- Screw cap for the filler of a sprayer drone's tank, opened at every refill with wet gloves.
- Datum: the neck's lip, z up.
- The neck has an outside M80 x 3 thread from the lip down to z = -17, and a flange at z = -22.
- A foam gasket, 80 mm outside, 66 mm inside and 3 mm thick, lies on the lip and should end up 2 mm thick. It must stay in the cap when the cap is off.
- A bought vent valve snaps into a 6 mm hole in a 3 mm wall, on the axis.
- Pressure inside reaches 0.05 bar. Farm chemicals and sun.
- 300 a year.

Wet gloves ask for grip, and chemicals for a plain polyolefin. I take polypropylene, stiffer than polyethylene in a thread, and turn it from bar, because 300 caps don't carry an unscrewing mould. The bar must be a black, UV-stabilised grade, as natural polypropylene turns brittle in the sun.

The cap is 88 mm across. Its skirt reaches 16 mm below the lip, which gives 13 mm of thread and stays clear of the flange. Above the thread the bore opens to 80.4 mm. The 80 mm gasket lies there, and the thread's narrower crests keep it from falling out.

The top is 3 mm thick, as the valve needs; 0.05 bar puts only about 25 N on it. The 6 mm hole is on the axis.

Twenty-four flutes are plunged round the rim with an 8 mm cutter, 1.5 mm deep. They leave 2.5 mm of wall outside the thread, and fingers find them at any angle.

CAD program (build123d, mm):

```python
"""Tank cap."""

from build123d import *

FLUTES = 12
FLUTE_D = 8
NECK_D = 80
NECK_RELIEF = 5
CAP_D, CAP_TOP, CAP_SKIRT, CAP_VENT, CAP_FLUTE_ROOT = 88, 3, 16, 6, 42.5
GASKET_T = 2


def turned(profile, axis=Axis.Z):
    """The solid of a closed profile of (diameter, place along the axis)."""
    points = [(d / 2, 0, s) if axis == Axis.Z else (s, 0, d / 2) for d, s in profile]
    return Solid.revolve(Face(Wire.make_polygon(points)), 360, axis)


def cap_outside():
    top = GASKET_T + CAP_TOP
    return [(CAP_D - 3, top), (CAP_D, top - 1.5), (CAP_D, -CAP_SKIRT)]


relief, top = GASKET_T - NECK_RELIEF, GASKET_T + CAP_TOP
with BuildPart() as cap:
    add(turned([*cap_outside(), (NECK_D, -CAP_SKIRT), (NECK_D, relief), (NECK_D + 0.4, relief), (NECK_D + 0.4, GASKET_T), (CAP_VENT, GASKET_T), (CAP_VENT, top)]))
    with PolarLocations(CAP_FLUTE_ROOT + FLUTE_D / 2, 2 * FLUTES):
        Cylinder(FLUTE_D / 2, 3 * CAP_SKIRT, mode=Mode.SUBTRACT)

result = cap.part
```
